A toy robot's left arm, shoulder to fist in one rigid piece, is built from an upper and a lower half that meet in a plane through the shoulder axis; this is the upper half. Taking the point where that axis meets the arm's inner face as datum, the torso's wall lies from 3.2 to about 7.5 mm inward with a split 19.7 mm hole, in which the arm must turn through 287° and stay put by means of a rubber ring of 17 mm bore and 1.5 mm cord, and the lower half brings 2.6 × 8 mm screws up at 15.3 mm outward, 3 and 45 mm toward the hand, through tubes that reach 1.2 mm past the meeting plane and have 5.6 mm mouths to centre this half's posts. The whole arm weighs about 35 g, may stand out 45 mm, and must clear the robot's base 88 mm below the axis when it hangs; children turn it by hand, and 100,000 of these halves are needed a year.

The torso is itself split through the hole, so the arm can carry a flanged peg that is laid in and trapped, with no separate pivot. Each arm half has half the peg: 19.4 mm in the 19.7 mm hole, with a 24 mm flange behind the wall and a 27 mm collar in front.

The ring lies in a groove of 17.2 mm diameter. That leaves 1.25 mm for its 1.5 mm cord, so it is squeezed by a sixth, and this gives the friction.

The half is moulded in ABS and opens along the arm's height. Its wall is 1.8 mm, and 3.4 mm in the peg. The fist ends 84 mm from the axis, so it clears the base by 4 mm.

Two posts take the screws. They run up to the outer wall and are hollow nearly as far, to lessen sink marks, and crossed ribs tie them to the sides. Where they meet the wall they are still about 2 mm thick round the hole, more than the wall itself, so faint marks may show.

The model, in CadQuery:

```python
"""Arm upper left."""

import math
import cadquery as cq

LEFT, RIGHT = 1, -1  # the robot's own sides, along x
OVERRUN = 6  # how far a half's solids are drawn past its seam
EDGE = 1  # radius of moulded edges
MARK_DEPTH = 0.6
BLOCK_R, BLOCK_END, BLOCK_DOME = 20, 24.5, (2.5, -6, 33, 46)  # dome: centre x, y; radius; half length
PAD_R, PAD_END, PAD_W = 23.5, 11, 28
RIB_X, RIB_R, RIB_PROUD, RIB_SWEEP = (4.5, 20.5), 3.7, 2.7, 44
ARM_MID, ELBOW_D = 15.3, 27
FOREARM_Y, FOREARM_HALF = (38, 67), (16.5, 15)  # from, to; half its width at each end
FOREARM_MARK_Y, FOREARM_MARK, FOREARM_MARK_PITCH = 55, (3.8, 7.5), 5.4
FOREARM_BAR, FOREARM_BAR_R, FOREARM_BAR_PROUD = (46, 58), 4, 1.3
FIST_Y, FIST_R, FIST_HALF, FIST_GROOVES, FIST_GROOVE = 70, 14, 13, (3.5, 7, 10), 0.6
ARM_WALL, ARM_SCREW_Y = 1.8, (-3, -45)
COLLAR_D, COLLAR_X = 27, -2.9
PEG_D, PEG_BORE, PEG_END, PEG_FLANGE_D, PEG_FLANGE_T = 19.4, 12.6, -7.8, 24, 2.6
RING_X = -5.3
RING_GROOVE = (17.2, 2)
PILOT_D = 2.1
PILOT_DEPTH = 7.2
BOSS_D = 5.4
NEST = 1.2
PIN_DRAFT = 0.6
WEB = 0.95


def slope(degrees):
    return math.tan(math.radians(degrees))


def polar(radius, degrees, centre=(0, 0)):
    return centre[0] + radius * math.cos(math.radians(degrees)), centre[1] + radius * math.sin(math.radians(degrees))


def trimmed(body, point, normal):
    """A body less all that lies beyond a flat face, given by a point and its outward normal."""
    return body.cut(cq.Workplane(cq.Plane(point, None, normal)).rect(600, 600).extrude(300))


def faceted(faces, inset=0.0, radius=0.0):
    """A block trimmed by flat faces, each a point and its outward normal."""
    block = cq.Workplane("XY").box(200, 200, 200)
    for point, normal in faces:
        normal = cq.Vector(*normal).normalized()
        block = trimmed(block, cq.Vector(*point) - normal * inset, normal)
    return block.edges().fillet(radius) if radius else block


def turned(profile, plane):
    """A profile of (radius, height) points turned about the plane's normal."""
    solid = cq.Workplane("XZ").polyline(profile).close().revolve(360, (0, 0, 0), (0, 1, 0))
    return cq.Workplane(obj=solid.val().moved(cq.Location(plane)))


def rod(plane, diameter, start, end, draft=0.0):
    """A round post or pin along the plane's normal, of that diameter at start; it widens toward end by the draft."""
    far = diameter / 2 + abs(end - start) * slope(draft)
    return turned([(0, start), (diameter / 2, start), (far, end), (0, end)], plane)


def capsule(a, b, radius):
    """A round-ended bead between two points at the same height."""
    a, b = cq.Vector(*a), cq.Vector(*b)
    down, length = cq.Vector(0, 0, -1), (b - a).Length
    bulge = radius * math.sqrt(0.5)
    return (
        cq.Workplane(cq.Plane(a, down, down.cross(b - a)))
        .moveTo(0, -radius)
        .threePointArc((bulge, -bulge), (radius, 0))
        .lineTo(radius, length)
        .threePointArc((bulge, length + bulge), (0, length + radius))
        .close()
        .revolve(360, (0, 0, 0), (0, 1, 0))
    )


def wall(x, y, z, draft=PIN_DRAFT):
    """A rib between these pairs of coordinates that narrows from the first z to the second."""
    width, depth, height = abs(x[1] - x[0]), abs(y[1] - y[0]), z[1] - z[0]
    narrowing = 2 * abs(height) * slope(draft)
    return (
        cq.Workplane("XY", origin=(sum(x) / 2, sum(y) / 2, z[0]))
        .rect(width, depth)
        .workplane(offset=height)
        .rect(width - narrowing, depth - narrowing)
        .loft(ruled=True)
    )


def post(joint, length):
    return rod(joint, BOSS_D, 0, -length, PIN_DRAFT)


def pilot(joint, depth=PILOT_DEPTH):
    """The hole in which the screw cuts its thread, with a lead-in."""
    mouth = PILOT_D / 2 + PILOT_DEPTH / 2 * slope(PIN_DRAFT)
    return turned([(0, 0.1), (PILOT_D / 2 + 0.4, 0.1), (mouth, -0.3), (mouth - depth * slope(PIN_DRAFT), -depth), (0, -depth)], joint)


def arm_joints():
    return [cq.Plane((ARM_MID, y, 0), (1, 0, 0), (0, 0, -1)) for y in ARM_SCREW_Y]


def round_back(radius, end, x_from, x_to):
    """A block along x, round about the shoulder axis at the back and square toward the hand, with draft from the seam."""
    block = (
        cq.Workplane("YZ", origin=(x_from, 0, 0))
        .moveTo(0, radius)
        .threePointArc(polar(radius, 45), polar(radius, -15))
        .lineTo(-end - 0.1, polar(radius, -15)[1])
        .lineTo(radius * slope(1.5) - end, radius)
        .close()
        .extrude(x_to - x_from)
    )
    block = trimmed(block, (x_from + 0.2, 0, 0), (-1, 0, slope(1)))
    return trimmed(block, (x_to - 0.2, 0, 0), (1, 0, slope(1)))


def forearm_faces(inset):
    (start, end), (wide, narrow) = FOREARM_Y, FOREARM_HALF
    taper, lean = (wide - narrow) / (end - start), slope(1.5)
    return [((0, -start, 0), (0, 1, lean)), ((0, -end, 0), (0, -1, lean)), ((0, -start, wide - 0.5), (0, -taper, 1)), ((0, 0, -OVERRUN - inset), (0, 0, -1)),
            *(((ARM_MID + hand * wide, -start, 0), (hand, -taper, lean)) for hand in (LEFT, RIGHT))]


def fist(inset):
    """A ball about an axis along x, ringed with grooves for the fingers."""
    half, radius = FIST_HALF - inset, FIST_R - inset

    def rim(a, b):
        """The angle on the ellipse at which a line from a, inside it, to b leaves it."""
        u, v = a[0] / half, a[1] / radius
        du, dv = b[0] / half - u, b[1] / radius - v
        square, cross = du**2 + dv**2, u * du + v * dv
        t = (math.sqrt(cross**2 + square * (1 - u**2 - v**2)) - cross) / square
        return math.degrees(math.atan2(v + t * dv, u + t * du))

    grooves = []  # each: angle at its near edge, bottom, angle at its far edge
    if not inset:
        for x in reversed(FIST_GROOVES):
            r = radius * math.sqrt(1 - (x / half) ** 2) - FIST_GROOVE
            grooves.append((rim((x, r), (x + 2.2, r + 2 - x / 6)), (x, r), rim((x, r), (x - 0.5, r + 2))))
    mirrored = [(180 - far, (-x, r), 180 - near) for near, (x, r), far in reversed(grooves)]

    profile, angle = cq.Workplane("XY").moveTo(half, 0), 0
    for near, bottom, far in [*grooves, (90, None, 90), *mirrored]:
        profile = profile.ellipseArc(half, radius, angle, near)
        if bottom:
            profile = profile.lineTo(*bottom).lineTo(half * math.cos(math.radians(far)), radius * math.sin(math.radians(far)))
        angle = far
    return (
        profile.ellipseArc(half, radius, angle, 180)
        .close()
        .revolve(360, (0, 0, 0), (1, 0, 0))
        .rotate((0, 0, 0), (1, 0, 0), -90)
        .translate((ARM_MID, -FIST_Y, 0))
    )


def arm_form(inset=0.0):
    """The upper half of the left arm; with an inset, the room inside it."""
    x, y, radius, length = BLOCK_DOME
    dome = (
        cq.Workplane(cq.Plane((x, y, 0), (0, 0, -1), (1, 0, 0)))
        .moveTo(0, inset - length)
        .ellipseArc(radius - inset, length - inset, -90, 0)  # a quarter of an ellipse
        .ellipseArc(radius - inset, length - inset, 0, 90)
        .close()
        .revolve(360, (0, 0, 0), (0, 1, 0))
        .union(cq.Workplane("XY").box(40, 80, 80).translate((x - 20, y, 0)))
    )
    block = round_back(BLOCK_R - inset, BLOCK_END - inset, inset, x + radius + 1).intersect(dome)
    pad = round_back(PAD_R - inset, PAD_END - inset, inset - 0.4, PAD_W - inset)
    if not inset:
        block = block.edges().filter(lambda e: e.BoundingBox().ymax < EDGE - BLOCK_END and e.Center().z > 0).fillet(EDGE)
        pad = pad.edges().filter(lambda e: e.Center().z > 0 and (e.Center().y < -1 or e.BoundingBox().xlen < 1)).fillet(1.5 * EDGE)
    along = cq.Plane((ARM_MID, 0, 0), (0, 0, -1), (0, -1, 0))
    form = (
        block.union(pad)
        .union(rod(along, ELBOW_D - 2 * inset, BLOCK_END - 5, FOREARM_Y[0] + 5))
        .union(faceted(forearm_faces(inset), inset, 0 if inset else 2 * EDGE))
        .union(fist(inset))
    )
    if inset:
        form = form.union(rod(along, 2 * (FIST_HALF - inset) - 3, FOREARM_Y[1] - 5, FIST_Y))
    return form


def arm_skin():
    (start, end), (wide, narrow) = FOREARM_Y, FOREARM_HALF
    bars = [capsule(*((ARM_MID + hand * (wide + (narrow - wide) * (y - start) / (end - start) + FOREARM_BAR_PROUD - FOREARM_BAR_R), -y, 0) for y in FOREARM_BAR), FOREARM_BAR_R)
            for hand in (LEFT, RIGHT)]
    reach = PAD_R + RIB_PROUD - RIB_R
    foot = cq.Plane((0, reach, 0), (0, -1, 0), (0, 0, 1))
    tip = cq.Workplane(foot).sphere(RIB_R, angle1=0).rotate((0, 0, 0), (1, 0, 0), RIB_SWEEP)
    rib = cq.Workplane(foot).circle(RIB_R).revolve(RIB_SWEEP, (reach, 0, 0), (reach, 1, 0)).union(tip)
    skin = arm_form()
    for bar in bars:
        skin = skin.union(bar)
    for x in RIB_X:
        skin = skin.union(rib.translate((x, 0, 0)))
    return trimmed(skin, (0, 0, 0), (0, 0, -1))


SHOULDER_AXIS = cq.Plane((0, 0, 0), (0, 0, -1), (1, 0, 0))


def arm_webs():
    """Ribs that tie the screw bosses of the shoulder and the forearm to the walls round them."""
    (shoulder, forearm), half, height = ARM_SCREW_Y, WEB / 2, (NEST + 0.8, PAD_R)
    lines = [((ARM_MID - half, ARM_MID + half), (-BLOCK_END + 1, PAD_R)), ((ARM_MID, 3 * ARM_MID), (shoulder - half, shoulder + half)),
             ((ARM_MID - half, ARM_MID + half), (-FOREARM_Y[0] + 2, -FOREARM_Y[1] + 2)), ((-ARM_MID, 3 * ARM_MID), (forearm - half, forearm + half))]
    room = arm_form(ARM_WALL / 2)
    return [wall(x, y, height, -0.55).intersect(room) for x, y in lines]


def arm_shell():
    """The upper half of the left arm, hollow and ribbed, with half of the shoulder peg."""
    lean, (groove_d, groove_w) = slope(3), RING_GROOVE
    collar, peg, flange = COLLAR_D / 2, PEG_D / 2, PEG_FLANGE_D / 2
    journal = turned([(0, 1.2), (collar, 1.2), (collar, COLLAR_X + (collar - peg) * lean), (peg, COLLAR_X),
                      (peg, RING_X + groove_w / 2 + 0.1), (groove_d / 2, RING_X + groove_w / 2), (groove_d / 2, RING_X - groove_w / 2), (peg, RING_X - groove_w / 2 - 0.1),
                      (peg, PEG_END), (flange, PEG_END - (flange - peg) * lean), (flange, PEG_END - PEG_FLANGE_T), (0, PEG_END - PEG_FLANGE_T - flange * lean)], SHOULDER_AXIS)
    bore = turned([(0, 3), (collar - ARM_WALL, 3), (collar - ARM_WALL, COLLAR_X + ARM_WALL + 0.3), (PEG_BORE / 2, COLLAR_X + ARM_WALL), (PEG_BORE / 2, PEG_END - 4), (0, PEG_END - 4)], SHOULDER_AXIS)
    shell = trimmed(arm_skin().union(journal), (0, 0, 0), (0, 0, -1))
    shell = shell.cut(arm_form(ARM_WALL)).cut(bore)
    for web in arm_webs():
        shell = shell.union(web)
    marks = (
        cq.Workplane("XY", origin=(ARM_MID, -FOREARM_MARK_Y, forearm_top(FOREARM_MARK_Y) - MARK_DEPTH))
        .rarray(FOREARM_MARK_PITCH, 1, 3, 1)
        .rect(*FOREARM_MARK)
        .extrude(2)
        .edges("|Z")
        .fillet(0.5)
    )
    return shell.cut(marks)


def forearm_top(y):
    (start, end), (wide, narrow) = FOREARM_Y, FOREARM_HALF
    return wide - 0.5 + (narrow - wide) * (y - start) / (end - start)


def arm_heights():
    """How far each screw's boss runs from the seam, to the middle of the wall."""
    return PAD_R - ARM_WALL / 2, forearm_top(-ARM_SCREW_Y[1]) - ARM_WALL / 2


def make_arm_upper():
    half = arm_shell()
    for joint, height in zip(arm_joints(), arm_heights()):
        half = half.union(post(joint, height))
    for joint, height in zip(arm_joints(), arm_heights()):
        half = half.cut(pilot(joint, height - ARM_WALL / 2))
    return half


result = make_arm_upper()
```
